This is the soft outside of a reel knob, pinched between thumb and two fingers with wet hands. Datum: the knob's outer end on its spin axis.

It covers a hard core for good: a 10 mm tube from 5.4, swelling to 11.4 mm at 38.6 to 39.6, where the grip ends. Two wings, 3.4 mm thick, start at 5.4 with a corner of R3, reach 10.5 mm each side from 8.4 to 11.4, then taper into the tube near 25. Each has a 2 mm through hole, 7.5 mm off the axis at 9.5.

A cap closes the outer end. Its inner face is curved to R27 about a line at 28, with a cross rib 10.2 mm wide at 0 and 5.4 mm at 2.4. Its 7.4 mm spigot carries an 8.3 mm bead at 4, which must snap in and pull out.

Make the knob at least 22 mm wide and keep within 20 mm of the axis. Pull: up to 100 N. 30,000 a year.

Wet fingers need a soft surface and a shape that fills the pinch. I mould TPE, about 60 Shore A, directly over the core. It flows through the two holes in the wings and locks there, so it cannot turn or peel off.

The outline is a pear: about 25.6 mm wide near the outer end, where the fingers press, and 15.8 mm at the neck. Over the gripped length it is 13.4 to 15.8 mm thick, with slightly squared ovals as sections. At least 1.5 mm of skin covers the tube, except at the rounded arm end. The arm end is rounded by 1.2 mm and stops at the outer edge of the core's swelling, which gives the mould a clean line to shut on.

The outer end follows the cap's curve and has a notch for its rib. Behind a 7.4 mm lip lies an 8.4 mm groove for the bead. The lip stretches by (8.3 − 7.4) / 7.4 = 12 %, which this material takes each time the cap comes out. A funnel starting at 9.8 mm guides the spigot in.

The model, in CadQuery:

```python
"""Grip."""

import math
import cadquery as cq

CORE_TOP, GRIP_TOP, CORE_END = 40.4, 39.6, 5.4
NECK_D = 11.4
CORE_D = 10
WING = [(4, 27), (10.5, 12), (10.5, CORE_END), (4, CORE_END)]   # (x, z)
WING_T, WING_R, WING_BLEND = 3.4, 3, 0.8
KEY_D, KEY_AT = 2, (7.5, 9.5)
GRIP_OUTLINE = [(7.2, 7.1, GRIP_TOP), (8.1, 7.9, 35.5), (7.9, 7.5, 32.3), (7.9, 7.1, 28.5), (8.7, 6.8, 23.3), (10.3, 6.8, 18.2),
                (12.1, 7, 13.2), (12.8, 7, 9), (12, 6.7, 5), (9.3, 6.1, 2), (6.5, 5.6, 0.6)]
GRIP_FULL, GRIP_EDGE, GRIP_SECTIONS = 2.3, 1.2, 24
CAP_R = 28
CAP_T = 1
TAB_TOP, TAB_H = 5.4, 2.4
SPIGOT_D = 7.4
BARB, BARB_RAMP, BARB_Z = 0.45, 0.15, 3.8           # the bead round the cap's spigot
SOCKET_D, FUNNEL_D, FUNNEL_Z = 8.4, 9.8, 2.9        # the bead's groove in the grip, and the way in
CATCH = [(SPIGOT_D / 2, BARB_Z), (SPIGOT_D / 2 + BARB, BARB_Z + BARB_RAMP)]
SOCKET_SIDE = [(FUNNEL_D / 2, CAP_T), (SPIGOT_D / 2, FUNNEL_Z), *CATCH, (SOCKET_D / 2, CORE_END)]


def turned(outline):
    """An outline of (radius, z), closed to the axis and revolved about z."""
    ends = [(0, outline[-1][1]), (0, outline[0][1])]
    return cq.Workplane("XZ").polyline([*outline, *ends]).close().revolve(360, (0, 0, 0), (0, 1, 0))


def oval(z, a, b, full):
    """A section of half axes a and b; full is 2 for an ellipse and more for squarer ones."""
    points = []
    for k in range(16):
        c, s = math.cos(k * math.pi / 8), math.sin(k * math.pi / 8)
        size = (abs(c) ** full + abs(s) ** full) ** (1 / full)
        points.append(cq.Vector(a * c / size, b * s / size, z))
    return cq.Wire.assembleEdges([cq.Edge.makeSpline(points, periodic=True, parameters=list(range(17)))])


def core_body():
    """The knob core's outside: a tube with two wings, whose holes key the grip."""
    tube = turned([(CORE_D / 2, CORE_END), (CORE_D / 2, GRIP_TOP - 3), (NECK_D / 2, GRIP_TOP - 1),
                   (NECK_D / 2, GRIP_TOP), (CORE_D / 2, CORE_TOP)])
    outline = cq.Sketch().polygon([*WING[::-1], WING[-1]]).vertices(">X").fillet(WING_R)
    side = cq.Workplane("XZ", origin=(0, WING_T / 2, 0))
    wing = side.placeSketch(outline).extrude(WING_T)
    key = (cq.Workplane("XZ", origin=(0, WING_T, 0))
           .pushPoints([KEY_AT]).circle(KEY_D / 2).extrude(2 * WING_T))
    wing = wing.cut(key)
    # the corners where the wings leave the tube
    return (tube.union(wing).union(wing.mirror("YZ"))
            .edges("|Z")
            .filter(lambda e: abs(e.Center().x) < CORE_D / 2 and abs(e.Center().y) > WING_T / 4)
            .fillet(WING_BLEND))


def cap_room():
    """All that lies beyond the grip's curved end, with the notch for the cap's tabs."""
    start = (0, CAP_R, 0)
    dome = cq.Workplane("XZ", origin=start).center(0, CAP_R).circle(CAP_R - CAP_T).extrude(2 * CAP_R)
    notch = (cq.Workplane("XZ", origin=start)
             .polyline([(-TAB_TOP / 2 - TAB_H, 0), (TAB_TOP / 2 + TAB_H, 0), (TAB_TOP / 2, TAB_H), (-TAB_TOP / 2, TAB_H)])
             .close().extrude(2 * CAP_R))
    return cq.Workplane("XZ", origin=start).rect(2 * CAP_R, CAP_R).extrude(2 * CAP_R).cut(dome).union(notch)


def grip_body():
    """The pear-shaped outside of the grip."""
    outline = cq.Edge.makeSpline([cq.Vector(*p) for p in GRIP_OUTLINE])
    rows = [outline.positionAt(k / (GRIP_SECTIONS - 1)) for k in range(GRIP_SECTIONS)]
    body = cq.Solid.makeLoft([oval(p.z, p.x, p.y, GRIP_FULL) for p in rows])
    return cq.Workplane(obj=body).faces(">Z").edges().fillet(GRIP_EDGE)


result = grip_body().cut(cap_room()).cut(turned(SOCKET_SIDE)).cut(core_body())
```
